- Housing of a guided air cylinder, 50 mm stroke, 10 bar; 3,000 a year.
- Datum: front face and cylinder axis.
- A 20 mm piston seal runs inside. Covers, stops, piston and travel fill 78.2 mm between two 21 x 1 internal snap rings; either ring takes 2 kN.
- Guide rods, 10 mm, 27 each side of the axis, pass out at the rear. Each runs in two press-in bushings, 17 x 26, fitted from the front and held by a 17 x 1 internal snap ring with low lugs.
- Bracket bolts 28 across, 50 along, first pair at 19: M5 from the port face, heads sunk, or M6 from behind, with 3 mm dowels 28 apart.
- Rear bolts: M5 on 51 x 24, the 51 across the guides.
- G1/8 fittings on the port face, studs to 8 mm; M5 alternatives on a narrow side. Air enters the chambers at 11.5 and 75.
- 4 mm round-groove switches, both broad faces.
- Room: 95 x 40.

The switch grooves are undercut and run the full length, so an extrusion die makes them without any milling. At 3,000 a year the die pays. I saw 84 mm lengths of 6063-T6, 83 x 34, then bore, mill, hone and anodise them.

The bolt holes leave 1.4 mm of wall to the cylinder, which sees 1 MPa × 10 / 1.4 = 7 MPa. Each cylinder snap ring's groove is 22 in a 21 mouth, so 2 kN presses on 34 mm² at 59 MPa. A 30° cone behind it eases the seals in.

Over the bushing seat a port can be only 8.7 deep, leaving 0.8 of metal. Its thread therefore stops at 5.5 and opens into a 10.4 relief, which lets an 8 mm stud seat. The rear port sits at 62, clear of the rear M5 threads, and a 2.5 mm drilling takes its air back to the inlet at 75.

The part in CadQuery (millimetres):

```python
"""Body. Extruded barrel with the honed cylinder bore, two guide bores, ports and drilled air ways."""

from math import radians, sqrt, tan
import cadquery as cq

BORE = 20
GUIDE_PITCH = 54
BODY_L, BODY_W = 84, 83
FACE_Y, BACK_Y = -18, 16
CORNER_R, BLEND_R, LIP_R = 1, 1, 0.5
EDGE_BREAK = 0.3
BAND_W, BAND_DEPTH = 20.5, 1.5  # sunk band down the port face, with 45 degree ramps
BAND_Y = FACE_Y + BAND_DEPTH
SWITCH_D, SWITCH_MOUTH = 4.3, 3.5  # round groove for 4 mm cylinder switches
SWITCH_SINK, SWITCH_PITCH = 2.5, 8  # face to centre: a clamped switch stays under either face
SWITCH_YS = (BAND_Y + SWITCH_SINK, BACK_Y - SWITCH_SINK)
CHANNEL_Y, CHANNEL_FLOOR, CHANNEL_MOUTH, CHANNEL_DEPTH = 3, 7, 12.5, 3
FLUTE_R, FLUTE_DEPTH, FLUTE_PITCH = 3, 1.4, 41  # in the back face
GUIDE_HOLE = 13
LEAD_IN = 0.3
RING_LIP = 1.8
RING_GROOVE_W = 1.1
RING_DEPTH = RING_LIP + RING_GROOVE_W  # end face to what a snap ring holds
MOUTH_D, COVER_GROOVE_D = 21, 22  # DIN 472 groove for a 21 ring
STEP_LEAD, STEP_LEAD_ANGLE = (MOUTH_D - BORE) / 2, 30  # a cone from mouth to bore: eases the seals in and stops the cover
BUSHING_D, BUSHING_L, BUSHINGS_IN_LINE = 17, 26, 2  # KH1026-PP in a K7 seat
BUSHING_GROOVE_D = 17.8  # DIN 472 groove for a 17 ring
BUSHING_X = RING_DEPTH + 0.4  # room for the bushings' length tolerance behind the ring
BUSHING_SEAT_L = BUSHING_X + BUSHINGS_IN_LINE * BUSHING_L
M5 = (5, 0.8, 4.2)
M6 = (6, 1, 5.2)  # its tap drill passes an M5 screw
G18 = (9.728, 0.907, 8.8)  # G1/8 pipe thread, ISO 228
M5_CBORE = 9.5
DRILL_POINT = 140
TAP_ROOM = 1.5  # drilled beyond a blind thread
THREAD_LEAD = 0.2
MOUNT_X, MOUNT_ALONG, MOUNT_ACROSS = 19, 50, 28
MOUNT_CBORE_DEPTH = 5.4  # sinks an ISO 4762 M5 head
MOUNT_THREAD_L = 12  # M6 from the back face
REAR_HOLES_Y, REAR_HOLES_Z = 24, 51
REAR_THREAD_L = 13
DOWEL_D, DOWEL_PITCH = 3, 28  # H7 hole and slot for ISO 8734 pins
DOWEL_DEPTH, DOWEL_SLOT_L, DOWEL_SLOT_DEPTH = 6, 4, 3
DOWEL_PILOT, DOWEL_PILOT_DEPTH = 2.8, 6.6
DOWEL_X = MOUNT_X + MOUNT_ALONG / 2
PORT_XS, PORT_Z = (11.5, 62), -24
PORT_DEPTH = 8.7  # G1/8 studs of ISO 16030 and ISO 1179, up to 8 long, seat on the face; 0.8 of wall stays over the bushing
PORT_THREAD_L = 5.5  # six full turns, cut right through into a relief, so that no stud meets a run-out
PORT_RELIEF_D, PORT_RELIEF_DEPTH = 10.4, 8.1  # also leads the air round the stud's tip to the riser
SIDE_PORT_THREAD_L = 8  # ISO 16030 M5 spare ports, whose 9 mm sealing face fits the flat of the lower side
AIR_Z = -8.3  # where the drillings meet
RISER_Y, RISER_D, RISER_PAST = -11, 3, 0.5  # from each side port up through its face port
GALLERY_D = 2.5  # from the rear face to the rear riser
GALLERY_Y, PLUG_D = -10.5, 3
PLUG_L = 4
BALL_XS = (PORT_XS[0], 75)
BALL_SEAT_D, BALL_SEAT_DEPTH = 2.47, 2.05
FEED_D, FEED_END_Y = 2, -4  # from under each ball into the bore
FLANGE_T = 1
AXIS_Z = BODY_W / 2
GUIDE_ZS = (GUIDE_PITCH / 2, -GUIDE_PITCH / 2)
MOUNT_HOLES = [(MOUNT_X + k * MOUNT_ALONG, s * MOUNT_ACROSS / 2) for k in (0, 1) for s in (1, -1)]  # x, z
REAR_HOLES = [(s * REAR_HOLES_Y / 2, t * REAR_HOLES_Z / 2) for s in (1, -1) for t in (1, -1)]  # y, z
RISER_L = AXIS_Z + AIR_Z + RISER_PAST
GALLERY_L = BODY_L - PORT_XS[1]
FRONT, REAR, FACE, BACK, BELOW = (-1, 0, 0), (1, 0, 0), (0, -1, 0), (0, 1, 0), (0, 0, -1)


def point_length(d):
    """Length of a drill's point."""
    return d / 2 / tan(radians(DRILL_POINT / 2))


def revolved(points):
    """A closed outline of (diameter, z) beside the Z axis, revolved about it."""
    return cq.Workplane("XZ").polyline([(d / 2, z) for d, z in points]).close().revolve(360, (0, 0), (0, 1))


def stepped_hole(steps, lead=0.0, pointed=False):
    """A hole from z = 0 down through steps of (diameter, depth), with a chamfered mouth and a drill's point."""
    outline, top = [(0, 0)], lead
    if lead:
        outline.append((steps[0][0] + 2 * lead, 0))
    for d, depth in steps:
        outline += [(d, -top), (d, -depth)]
        top = depth
    outline.append((0, -top - pointed * point_length(steps[-1][0])))
    return revolved(outline)


def tapped_hole(thread, length):
    """A blind thread with its tap drill."""
    return stepped_hole([(thread[0], length), (thread[2], length + TAP_ROOM)], THREAD_LEAD, pointed=True)


def cut_holes(part, hole, points, outward):
    """Cut a hole at places on a face, running in against outward."""
    for point in points:
        part = part.cut(hole.val().moved(cq.Plane(origin=point, normal=outward).location))
    return part


def extrusion():
    """The extruded barrel, before any machining."""
    bar = (
        cq.Workplane("YZ")
        .center((FACE_Y + BACK_Y) / 2, 0)
        .rect(BACK_Y - FACE_Y, BODY_W)
        .extrude(BODY_L)
        .edges("|X")
        .fillet(CORNER_R)
    )
    ramp = BAND_W / 2 + BAND_DEPTH
    band = [(FACE_Y, -ramp), (BAND_Y, -BAND_W / 2), (BAND_Y, BAND_W / 2), (FACE_Y, ramp)]
    bar = bar.cut(cq.Workplane("YZ").polyline(band).close().extrude(BODY_L))
    for side in (1, -1):
        top, floor = side * BODY_W / 2, side * (BODY_W / 2 - CHANNEL_DEPTH)
        corners = [(CHANNEL_Y - CHANNEL_MOUTH / 2, top), (CHANNEL_Y - CHANNEL_FLOOR / 2, floor),
                   (CHANNEL_Y + CHANNEL_FLOOR / 2, floor), (CHANNEL_Y + CHANNEL_MOUTH / 2, top)]
        bar = bar.cut(cq.Workplane("YZ").polyline(corners).close().extrude(BODY_L))
    flutes = [(BACK_Y - FLUTE_DEPTH + FLUTE_R, side * FLUTE_PITCH / 2) for side in (1, -1)]
    bar = bar.cut(cq.Workplane("YZ").pushPoints(flutes).circle(FLUTE_R).extrude(BODY_L))
    # Every lengthwise edge but those of the rounded corners
    bar = (
        bar.edges("|X")
        .filter(lambda e: abs(e.Center().z) < BODY_W / 2 - 2 * CORNER_R or abs(e.Center().y - CHANNEL_Y) < CHANNEL_FLOOR)
        .fillet(BLEND_R)
    )
    # Switch grooves, each a round with a narrower mouth
    neck = sqrt(SWITCH_D**2 - SWITCH_MOUTH**2) / 2
    for y, out in zip(SWITCH_YS, (-1, 1)):
        for z in (-SWITCH_PITCH / 2, SWITCH_PITCH / 2):
            groove = (
                cq.Workplane("YZ", origin=(0, y, z))
                .moveTo(out * 2 * SWITCH_SINK, -SWITCH_MOUTH / 2)
                .lineTo(out * neck, -SWITCH_MOUTH / 2)
                .threePointArc((-out * SWITCH_D / 2, 0), (out * neck, SWITCH_MOUTH / 2))
                .lineTo(out * 2 * SWITCH_SINK, SWITCH_MOUTH / 2)
                .close()
                .extrude(BODY_L)
            )
            bar = bar.cut(groove)
    return bar.edges("|X").filter(lambda e: abs(e.Center().z) < SWITCH_PITCH).fillet(LIP_R)


lead_l = STEP_LEAD / tan(radians(STEP_LEAD_ANGLE))
step = RING_DEPTH + FLANGE_T
mouth = [(MOUTH_D + 2 * LEAD_IN, 0), (MOUTH_D, LEAD_IN), (MOUTH_D, RING_LIP), (COVER_GROOVE_D, RING_LIP),
         (COVER_GROOVE_D, RING_DEPTH), (MOUTH_D, RING_DEPTH), (MOUTH_D, step), (BORE, step + lead_l)]
barrel = revolved([(0, 0), *mouth, *[(d, BODY_L - z) for d, z in mouth[::-1]], (0, BODY_L)])
guide = stepped_hole([(BUSHING_D, RING_LIP), (BUSHING_GROOVE_D, RING_DEPTH), (BUSHING_D, BUSHING_SEAT_L), (GUIDE_HOLE, BODY_L)], LEAD_IN)
thickness = BACK_Y - FACE_Y

body = extrusion().faces("<X or >X").edges().chamfer(EDGE_BREAK)

# Cylinder bore and bushing seats
body = cut_holes(body, barrel, [(0, 0, 0)], REAR)
body = cut_holes(body, guide, [(0, 0, z) for z in GUIDE_ZS], FRONT)
body = cut_holes(body, stepped_hole([(GUIDE_HOLE, RING_LIP)], LEAD_IN), [(BODY_L, 0, z) for z in GUIDE_ZS], REAR)

# Mounting: M5 screws from the port face, M6 from the back, M5 from the rear
screw_hole = stepped_hole([(M5_CBORE, MOUNT_CBORE_DEPTH), (M6[2], thickness)], THREAD_LEAD)
body = cut_holes(body, screw_hole, [(x, FACE_Y, z) for x, z in MOUNT_HOLES], FACE)
body = cut_holes(body, stepped_hole([(M6[0], MOUNT_THREAD_L)], THREAD_LEAD), [(x, BACK_Y, z) for x, z in MOUNT_HOLES], BACK)
body = cut_holes(body, tapped_hole(M5, REAR_THREAD_L), [(BODY_L, y, z) for y, z in REAR_HOLES], REAR)

# Dowel hole and slot in the back face
dowel_hole = stepped_hole([(DOWEL_D, DOWEL_DEPTH), (DOWEL_PILOT, DOWEL_PILOT_DEPTH)], THREAD_LEAD, pointed=True)
body = cut_holes(body, dowel_hole, [(DOWEL_X, BACK_Y, -DOWEL_PITCH / 2)], BACK)
body = body.cut(
    cq.Workplane("XZ", origin=(DOWEL_X, BACK_Y, DOWEL_PITCH / 2))
    .slot2D(DOWEL_SLOT_L, DOWEL_D, 90)
    .extrude(DOWEL_SLOT_DEPTH)
)

# G1/8 ports in the face, each with a thread relief
port = stepped_hole([(G18[0], PORT_THREAD_L), (PORT_RELIEF_D, PORT_RELIEF_DEPTH), (G18[2], PORT_DEPTH)], THREAD_LEAD)
body = cut_holes(body, port, [(x, FACE_Y, PORT_Z) for x in PORT_XS], FACE)

# M5 spare ports with the risers that join them to the face ports
side_ports = [(x, RISER_Y, -AXIS_Z) for x in PORT_XS]
body = cut_holes(body, tapped_hole(M5, SIDE_PORT_THREAD_L), side_ports, BELOW)
body = cut_holes(body, stepped_hole([(RISER_D, RISER_L)], pointed=True), side_ports, BELOW)

# Gallery to the rear chamber, shut by a plug, and the two feed holes, shut by balls
gallery = stepped_hole([(PLUG_D, PLUG_L), (GALLERY_D, GALLERY_L)], THREAD_LEAD, pointed=True)
body = cut_holes(body, gallery, [(BODY_L, GALLERY_Y, AIR_Z)], REAR)
feed = stepped_hole([(BALL_SEAT_D, BALL_SEAT_DEPTH), (FEED_D, FEED_END_Y - BAND_Y)], THREAD_LEAD, pointed=True)
body = cut_holes(body, feed, [(x, BAND_Y, AIR_Z) for x in BALL_XS], FACE)

result = body
```
